Design the pinion on the small gearmotors that move a prosthetic thumb. It drives an equal gear on a lead screw 9.2 mm away, 1:1.

All lengths count from the motor's face. The shaft is 3 mm across and ends at 7.5 mm; from 1.8 mm on it has a flat, 1 mm off its axis. A plate covers the first 1.5 mm. The mating gear has module 0.4 and 23 teeth and lies between 5 and 7.5 mm. Below it, from 1.5 to 5 mm, an 8 mm thrust bearing sits on the screw's axis. The chamber leaves 5.7 mm radius round the motor's axis and ends at 8.1 mm.

The gear passes up to 81 N mm at about 830 rpm at most, both ways, in grease, for a second or two at a time. It must come off for service. Two per hand, 400 a year.

Ratio and centre distance settle the teeth: 23 of module 0.4, with a pitch circle of 9.2 mm. They are 2.5 mm wide, like their mate, and thinned by 0.04 mm for backlash. The tooth load is 81 / 4.6 = 17.6 N, or 17.6 / (2.5 × 0.4 × 0.33) = 53 MPa at the root. Strength is no problem; wear is, so the teeth are case-hardened 16MnCr5.

The fixing takes the length beside the thrust bearing, which is free anyway. A hub 3.2 mm long and 7 mm across stands there, 1.7 mm clear of the bearing. An M2 × 2.5 set screw presses on the shaft's flat: 1 + 2.5 = 3.5 mm, so it ends flush with the hub. It lets the gear come off again.

The blank is turned and the teeth are hobbed. The hub is smaller than the 8.2 mm root circle, so the hob runs out over it freely.

CAD program (build123d, mm):

```python
"""Thumb gear. Origin on its axis at the hub's free end, 1.8 mm from the motor's face; z points toward the motor, so the teeth lie at -z."""

import math
from collections import namedtuple
from build123d import *

X, Y, Z = Vector(1, 0, 0), Vector(0, 1, 0), Vector(0, 0, 1)
SIDES = (1, -1)
ADD = Mode.ADD
CUT = Mode.SUBTRACT
PITCH = {1.6: 0.35, 2: 0.4, 2.5: 0.45, 3: 0.5, 4: 0.7}  # ISO 261 coarse threads
SNUG = 0.02
Bore = namedtuple("Bore", "at along d depth kind blind sink", defaults=("drill", False, 0))  # kind: drill, flat, ream, tap; sink: mouth of a 90 degree countersink
SHEET_T = 1.5
SHAFT_D = 3
TAIL_FLAT = 1.2
SCREW_BUSH_D = 5
HUB_D, HUB_L, GEAR_W, GEAR_M, BACKLASH = 7, 3.2, 2.5, 0.4, 0.04
Drive = namedtuple("Drive", "teeth d length motor pilot bolt_r")  # motor: its length between gearhead and encoder
FINGER_DRIVE = Drive(26, 12, 31.5, 20, 5, 4.75)
THUMB_DRIVE = Drive(23, 10, 30, 17, 4, 4)
PLATE_SCREWS = [(s * 5.5, t * 1.8) for s in SIDES for t in SIDES]
MOTOR_SINK = 3.6  # ISO 15065 for M1.6
COLUMN_HALF = 4.2
FOOT_HALF = 7.2
GEAR_GUARD_R = 6.7


def rod(at, along, d, length, mode=ADD):
    with Locations(Plane(at, z_dir=along)):
        Cylinder(d / 2, length, align=(Align.CENTER, Align.CENTER, Align.MIN), mode=mode)


def outline(corners):
    """A polygon; a corner's third number is its radius."""
    points = [c[:2] for c in corners]
    turn = sum(a[0] * b[1] - a[1] * b[0] for a, b in zip(points, points[1:] + points[:1]))
    with BuildSketch(mode=Mode.PRIVATE) as sketch:
        Polygon(*(points if turn > 0 else points[::-1]), align=None)
        for u, v, radius in (c for c in corners if len(c) > 2):
            fillet(sketch.vertices().sort_by_distance((u, v, 0))[0], radius)
    return sketch.sketch


def prism(sketch, axis, start, end, mode=ADD):
    """Extrudes along "x" a sketch in (y, z), along "y" one in (x, z), along "z" one in (x, y)."""
    plane, way = {"x": (Plane.YZ.offset(start), X), "y": (Plane.XZ.offset(-start), Y), "z": (Plane.XY.offset(start), Z)}[axis]
    return extrude(plane.location * sketch, amount=abs(end - start), dir=way * math.copysign(1, end - start), mode=mode)


def drilled_depth(hole):
    return hole.depth + 2 * PITCH[hole.d] if hole.kind == "tap" and hole.blind else hole.depth


def bores(holes):
    cutters = []
    for hole in holes:
        r = hole.d / 2
        mouth = [(hole.sink / 2, 0), (r, hole.sink / 2 - r)] if hole.sink else [(r, 0)]
        floor = [(0, hole.depth)]
        if hole.kind == "tap" and hole.blind:
            core, deep = r - PITCH[hole.d] / 2, drilled_depth(hole)
            floor = [(core, hole.depth), (core, deep), (0, deep + core * math.tan(math.radians(20)))]
        profile = Face(Wire.make_polygon([(u, 0, v) for u, v in ((0, 0), *mouth, (r, hole.depth), *floor)]))
        cutters.append(facing(hole.at, hole.along) * Solid.revolve(profile, 360, Axis.Z))
    if cutters:
        add(cutters, mode=CUT)


def gear_outline(module, teeth):
    """20 degree involute teeth, the first on +x."""
    pitch_r, pressure = module * teeth / 2, math.radians(20)
    base, root, tip = pitch_r * math.cos(pressure), pitch_r - 1.25 * module, pitch_r + module
    involute = lambda r: math.tan(math.acos(min(base / r, 1))) - math.acos(min(base / r, 1))
    half = lambda r: (math.pi * module / 2 - BACKLASH) / (2 * pitch_r) + involute(pitch_r) - involute(r)
    spot = lambda r, k, s: Vector(r, 0).rotate(Axis.Z, 360 * k / teeth + s * math.degrees(half(r)))
    edges = []
    for k in range(teeth):
        for s in SIDES:
            edges += [Edge.make_line(spot(root, k, s), spot(base, k, s)), Edge.make_three_point_arc(*(spot(r, k, s) for r in (base, pitch_r, tip)))]
        edges += [Edge.make_three_point_arc(*(spot(tip, k, s) for s in (-1, 0, 1))), Edge.make_line(spot(root, k, 1), spot(root, k + 1, -1))]
    return Face(Wire(edges))


def facing(at, way):
    """A place whose z points that way: the way a screw's head looks."""
    return Plane(at, z_dir=way).location


HUB_HOLES = [Bore((HUB_D / 2, 0, -HUB_L / 2), -X, 2, HUB_D / 2, "tap")]


def make_spur_gear(drive):
    with BuildPart() as gear:
        rod((0, 0, 0), -Z, HUB_D, HUB_L)
        prism(gear_outline(GEAR_M, drive.teeth), "z", -HUB_L - GEAR_W, -HUB_L)
        rod((0, 0, 0), -Z, SHAFT_D, HUB_L + GEAR_W, CUT)
        bores(HUB_HOLES)
    return gear.part


def make_screw_gear(drive):
    """It lies between the outer thrust bearing and the lock nut, keyed by its D bore."""
    with BuildPart() as gear:
        prism(gear_outline(GEAR_M, drive.teeth), "z", 0, GEAR_W)
        with BuildSketch():
            Circle(SHAFT_D / 2)
            with Locations((TAIL_FLAT + SNUG + 1, 0)):
                Rectangle(2, SHAFT_D, mode=CUT)
        extrude(amount=GEAR_W, mode=CUT)
    return gear.part


def plate_holes(drive):
    """The two reamed holes fix the gears' centres."""
    centres = GEAR_M * drive.teeth
    return [Bore((0, 0, 0), Z, SCREW_BUSH_D, SHEET_T, "ream"), Bore((0, centres, 0), Z, drive.pilot, SHEET_T, "ream"), *(Bore((x, y, 0), Z, 1.8, SHEET_T) for x, y in PLATE_SCREWS),
            *(Bore((s * drive.bolt_r, centres, 0), Z, 1.8, SHEET_T, sink=MOTOR_SINK) for s in SIDES)]


def foot_outline(gap, *far):
    """Round the plate screws, about the lead screw's axis; far are the corners toward the motor, on the +x side."""
    half = [(COLUMN_HALF + gap / 4, -COLUMN_HALF - gap), (FOOT_HALF + gap, -2.85 - 0.6 * gap, 1.6 + gap), *far]
    return outline(half + [(-c[0], *c[1:]) for c in half[::-1]])


def make_motor_plate(drive, holes=None):
    centres = GEAR_M * drive.teeth
    far = (6.8, centres + GEAR_GUARD_R, 6.7) if drive is FINGER_DRIVE else (6.4, centres + 3.4, 3.4)
    with BuildPart() as plate:
        prism(foot_outline(0.1, (FOOT_HALF + 0.1, 2.4), far), "z", 0, SHEET_T)
        bores(plate_holes(drive) if holes is None else holes)
    return plate.part


(finger_plate, thumb_plate), (finger_gear, thumb_gear), (finger_screw_gear, thumb_screw_gear) = ((make(FINGER_DRIVE), make(THUMB_DRIVE)) for make in (make_motor_plate, make_spur_gear, make_screw_gear))

result = thumb_gear
```
